A robot picks up flat steel blanks, at least 550 x 150 mm, with eight round magnets of Ø40 x 50 mm. Each magnet pulls 300 N and has one M6 thread in its back. A carrier must spread them over the blank and hang from a Ø125 mm adapter by six M8 screws on Ø100, which enter from below. On top it also holds a junction box of 54 x 38 mm with two M4 screws 40 mm apart, whose leads must reach the magnets underneath. It should be light, since it counts against the payload, and must survive a blank being torn off. Output is 300 robots a year, in a workshop with oil mist.

A flat plate is the simplest carrier: laser-cut from 12.7 mm 6061-T6, then drilled and anodised. At 530 x 130 mm it weighs about 2.3 kg and stays inside the smallest blank.

The magnets stand in two rows 80 mm apart, at 82 and 218 mm either side of the middle. They support the blank near its ends, and the inner ones leave the adapter's screws free.

Tearing off a blank loads the plate most. Beyond the adapter's edge the outer pair pulls with 600 N at 155 mm and the inner pair with 600 N at 20 mm, together 105 N·m. The section's modulus is 130 × 12.7² / 6 = 3,495 mm³, so the stress is 30 MPa, far below the alloy's yield.

The junction box sits beside the adapter, 125 mm from the middle, on threads cut in the plate. A Ø20 hole just beyond it takes the leads down. Sharp edges would chafe them, so it has a 1 mm chamfer on both faces, cut before the plate is anodised.

CAD program (CadQuery, mm):

```python
"""Gripper plate."""

import cadquery as cq

JUNCTION_SCREWS = [(-20, 0), (20, 0)]
FLANGE_HOLES, FLANGE_PCD = 6, 100
GRIP_X, GRIP_Y, GRIP_T = 530, 130, 12.7
MAGNETS = [(x, y) for y in (-40, 40) for x in (-218, -82, 82, 218)]
DISTRIBUTOR_X, LEAD_HOLE = -125, (-178, 0)

DISTRIBUTOR_SCREWS = [(DISTRIBUTOR_X + x, y) for x, y in JUNCTION_SCREWS]
LEAD_HOLE_D = 20
LEAD_HOLE_BEVEL = 1  # on both faces, so that the edges don't chafe the leads

part = (
    cq.Workplane("XY")
    .box(GRIP_X, GRIP_Y, GRIP_T, centered=(True, True, False))
    .edges("|Z")
    .fillet(10)
    .faces(">Z")
    .workplane(origin=(0, 0, 0))
    .tag("top")
    .polarArray(FLANGE_PCD / 2, 0, 360, FLANGE_HOLES)
    .hole(9)
    .workplaneFromTagged("top")
    .pushPoints(MAGNETS)
    .hole(6.6)
    .workplaneFromTagged("top")
    .pushPoints([LEAD_HOLE])
    .hole(LEAD_HOLE_D)
    .workplaneFromTagged("top")
    .pushPoints(DISTRIBUTOR_SCREWS)
    .hole(4)
)

lead_x, lead_y = LEAD_HOLE
result = (
    part.edges("%CIRCLE")
    .edges(cq.selectors.BoxSelector((lead_x - 1, lead_y - 1, -1), (lead_x + 1, lead_y + 1, GRIP_T + 1)))
    .chamfer(LEAD_HOLE_BEVEL)
)
```
